- Closes the open end of a guide bar on a sprayer boom's mount, to keep out water and mud.
- The bar is a box tube, 50 mm fore and aft by 75 mm high, with a 4 mm wall. Take its centre as the datum.
- A plastic wear pad lies on the bar's front face, flush with the bar's end. It is 50 mm high and reaches from 25 to 35 mm ahead of the datum.
- A steel post slides across the pad's front face, so nothing may reach that face.
- No working load, only knocks and pressure washing.
- Two on each boom, 300 a year.

A flat plate larger than the tube at the back, top and bottom gives the weld a ledge there and needs no grinding flush. This one is 6 mm S355, laser cut and painted with the bar.

It reaches 28 mm behind the datum and 22 mm ahead. At the front it therefore stops 3 mm short of the pad's back and 13 mm below the sliding face. Its height grows from 88 mm at the back to 112 mm at the front, so at least 6.5 mm of plate shows above and below the 75 mm tube for the weld. At the back the ledge is 3 mm.

At the front the tube gives the ledge instead. If the plate stood out there too, a 3 mm fillet under it would stand 3 mm into the pad's corner over its whole 50 mm height, and the pad couldn't seat. Leaving the weld out there would let water in. The cap therefore laps only 1 mm of the tube's 4 mm wall and leaves 3 mm of its end face bare for a 3 mm fillet. This weld lies beyond the pad's end, so the pad keeps its square edges. Above and below the pad it runs on round the tube's corners to the other ledges and closes the seal.

The lap is small, so a 3 mm step in the welding jig sets the cap back from the tube's front face. Any bead that runs over onto that face is ground off before painting, so that the pad lies flat.

The part in FreeCAD (millimetres):

```python
"""Guide cap."""

import FreeCAD as App
import Part
from FreeCAD import Vector

THIN = 6

outline = [(-28, -44), (22, -56), (22, 56), (-28, 44)]  # the front edge stops on the tube's wall, to keep its weld off the pad
points = [Vector(x, -THIN / 2, z) for x, z in outline]
face = Part.Face(Part.makePolygon(points + points[:1]))
result = face.extrude(Vector(0, THIN, 0))

Part.show(result)
```
